- Ties four columns to the flange by which a gripper hangs. Datum: centre of the underside, z up; the top face is at z 10.
- Columns at (±57.5, ±57.5) reach z 2. Round ends: 13.5 mm, but 15.5 mm at (-57.5, -57.5). Low-head M8 screws from above, heads 13 x 5 mm, must not stand proud.
- Flange above: 100 mm across, 23.95 mm spigot 3 mm long, 5 mm dowel at (-25, 0), M6 screws from below on a 76 mm circle at 60, 120, 240 and 300 degrees.
- Screw heads, 13 mm across, hang 9 mm into the plate at (±34.6, ±20) and are turned from below.
- A cable bush needs 16 mm at (26, 0), with a 19 x 1.2 mm collar seat on top.
- Each column pulls up to 437 N.
- Covers surround it with a 136.6 mm square opening.
- Make 200 yearly.

A 136 mm square fills the covers' opening with 0.3 mm to spare all round. With everything entering from above or below, it is a milling job in two set-ups, in 6061-T6.

The column screws sink into 14 mm counterbores 5.2 mm deep, which hides their 5 mm heads. Below, each column end has a 2 mm deep seat with 0.3 mm of play. One seat is larger, so the plate goes on one way only. A 24 mm bore centres the flange's spigot.

Four pockets, 80 x 20 x 6 mm, take weight out of the underside and leave a 4 mm roof. The worst place is toward a corner, where the full-thickness metal between two pockets narrows to 11.3 mm. The column pulls 437 N about 21.5 mm farther out, which makes 9.4 N m. Over 188 mm³ that is 50 MPa, even if the thin roofs carry nothing.

The part in build123d (millimetres):

```python
"""Top plate."""

import math
from build123d import *

M6_CLEAR = 6.6
M8_CLEAR = 9
DRILL_POINT = 118
LEAD = 0.5  # lead-in at seats and pilots
CHAMBER_R = 6
TOP_W, SUPPORT_XY, TOP_BORE, TOP_BORE_DEPTH = 136, 57.5, 14, 5.2
TOP_R = TOP_W / 2 - SUPPORT_XY
TOP_T, TOP_POCKET, TOP_POCKET_AT = 10, (80, 20, 6), 54.5
SUPPORT, KEY_SUPPORT = (14, 13.5), (16, 15.5)  # across flats, and spigot; one stouter support lets the top plate on one way only
SUPPORT_SEAT = 2
HEAD_PLAY = 0.3
ROBOT_PCD = 80
ROBOT_ANGLES = (30, 150, 210, 330)
HEAD_CLEAR = 15
SPIGOT_BORE = 24
DOWEL_X = -25
DOWEL_CLEAR = 5.2
FLANGE_PCD = 76
FLANGE_ANGLES = (60, 120, 240, 300)
FLANGE_SCREW_BORE = (11, 4)
CABLE_X = 26
CABLE_HOLE = 16
BUSH_SEAT = (19, 1.2)
DOWN = (Align.CENTER, Align.CENTER, Align.MAX)


def sin(degrees):
    return math.sin(math.radians(degrees))


def cos(degrees):
    return math.cos(math.radians(degrees))


def tan(degrees):
    return math.tan(math.radians(degrees))


def polar(radius, angles):
    return [(radius * cos(a), radius * sin(a)) for a in angles]


def quartet(x, y):
    return [(x, -y), (x, y), (-x, y), (-x, -y)]


def facing(point, normal, x_dir=None):
    """A place on a face, with z along the face's normal."""
    return Location(Plane(point, x_dir=x_dir, z_dir=normal))


SUPPORTS = quartet(SUPPORT_XY, SUPPORT_XY)
SUPPORT_KINDS = [(SUPPORTS[:3], SUPPORT), (SUPPORTS[3:], KEY_SUPPORT)]
ROBOT_SCREWS, FLANGE_SCREWS = polar(ROBOT_PCD / 2, ROBOT_ANGLES), polar(FLANGE_PCD / 2, FLANGE_ANGLES)


def bore(d, depth, lead=0, point=False):
    """Cuts a hole down from the current places; a drilled one ends in the drill's point."""
    Cylinder(d / 2, depth, align=DOWN, mode=Mode.SUBTRACT)
    if point:
        with Locations((0, 0, -depth)):
            Cone(0, d / 2, d / 2 / tan(DRILL_POINT / 2), align=DOWN, mode=Mode.SUBTRACT)
    if lead:
        Cone(d / 2, d / 2 + lead, lead, align=DOWN, mode=Mode.SUBTRACT)


def top_pocket_outline():
    with BuildSketch() as pockets:
        with PolarLocations(TOP_POCKET_AT, 4):
            RectangleRounded(TOP_POCKET[1], TOP_POCKET[0], CHAMBER_R)
    return pockets.sketch


pockets = top_pocket_outline()
with BuildPart() as plate:
    with BuildSketch():
        RectangleRounded(TOP_W, TOP_W, TOP_R)
    extrude(amount=TOP_T)
    extrude(pockets, amount=TOP_POCKET[2], mode=Mode.SUBTRACT)
    with Locations((0, 0, TOP_T)):
        bore(SPIGOT_BORE, TOP_T, LEAD)
        with Locations(SUPPORTS):
            bore(TOP_BORE, TOP_BORE_DEPTH)
            bore(M8_CLEAR, TOP_T)
        with Locations(ROBOT_SCREWS):
            bore(HEAD_CLEAR, TOP_T)
        with Locations((CABLE_X, 0)):
            bore(*BUSH_SEAT)
            bore(CABLE_HOLE, TOP_T)
        with Locations((DOWEL_X, 0)):
            bore(DOWEL_CLEAR, TOP_T, LEAD)
    for places, (_, spigot) in SUPPORT_KINDS:
        with Locations([facing((x, y, 0), (0, 0, -1)) for x, y in places]):
            bore(spigot + HEAD_PLAY, SUPPORT_SEAT, LEAD)
    with Locations([facing((x, y, 0), (0, 0, -1)) for x, y in FLANGE_SCREWS]):
        bore(*FLANGE_SCREW_BORE)
        bore(M6_CLEAR, TOP_T)

result = plate.part
```
